Two rollers throw paper planes, each driven by a small motor through a round belt. This part sits on the motor's shaft. Heights are from the motor's mounting face.

- Motor: 9,000 rpm, 0.025 N m. Plain round shaft 3.175 mm in diameter, ending at 13 mm.
- The motor's boss, 13 mm in diameter, ends at 4.5 mm and must not be touched.
- Belt: 2 mm round polyurethane cord, its centre line at 13.15 mm.
- The roller's groove carries the belt on a 60 mm diameter, measured at the cord's centre. The roller must reach 2,000 rpm with some reserve.
- It must come off the shaft for a change of motor.
- Two a year.

The speed fixes the belt's diameter. With the cord's centre on 16 mm, the roller turns at 9,000 × 16 / 60 = 2,400 rpm, a fifth above what is asked. The belt pulls with only 0.025 / 0.008 = 3.1 N.

The pulley is turned from 6061-T6, 18 mm across and 11 mm long. Its groove is 2 mm wide with a round bottom at a 7 mm radius, so the whole cord lies inside the rim.

The belt runs just beyond the shaft's end, so the fixing has to sit below the groove. The groove's middle is 8 mm above the lower face, which puts that face 0.65 mm clear of the boss and leaves 7.85 mm of the pulley on the shaft. An M3 set screw, 3 mm up, grips the plain shaft and lets the pulley come off.

The model, in FreeCAD:

```python
"""Motor pulley. Its lower face is z = 0, which lies 5.15 mm above the motor's mounting face.

BELT_Z and PULLEY_LOW are heights from a level 37.35 mm below the mounting face; only their difference counts here.
"""

import FreeCAD as App
import Part
from FreeCAD import Vector

BELT_Z = 50.5
BELT_D = 2
MOTOR_PULLEY = 16
PULLEY_LOW = 42.5
PULLEY_H = 11
PULLEY_SET = 3
SMALL_SHAFT = 3.175
UP = Vector(0, 0, 1)
BACK = Vector(-1, 0, 0)


def drill(shape, points, way, d, depth):
    return shape.cut([Part.makeCylinder(d / 2, depth, p, way) for p in points])


pulley = Part.makeCylinder(MOTOR_PULLEY / 2 + 1, PULLEY_H)

r = MOTOR_PULLEY / 2
z = BELT_Z - PULLEY_LOW
low = Vector(r, 0, z - BELT_D / 2)
high = Vector(r, 0, z + BELT_D / 2)
bottom = Part.Arc(high, Vector(r - BELT_D / 2, 0, z), low).toShape()
sides = Part.makePolygon([
    low,
    Vector(r + 2 * BELT_D, 0, z - BELT_D / 2),
    Vector(r + 2 * BELT_D, 0, z + BELT_D / 2),
    high,
])
groove = Part.Face(Part.Wire([bottom] + sides.Edges))
pulley = pulley.cut(groove.revolve(Vector(0, 0, 0), UP, 360))

pulley = drill(pulley, [Vector(0, 0, 0)], UP, SMALL_SHAFT, PULLEY_H)
pulley = drill(pulley, [Vector(0, 0, PULLEY_SET)], BACK, 3, MOTOR_PULLEY)

result = pulley.removeSplitter()
Part.show(result)
```
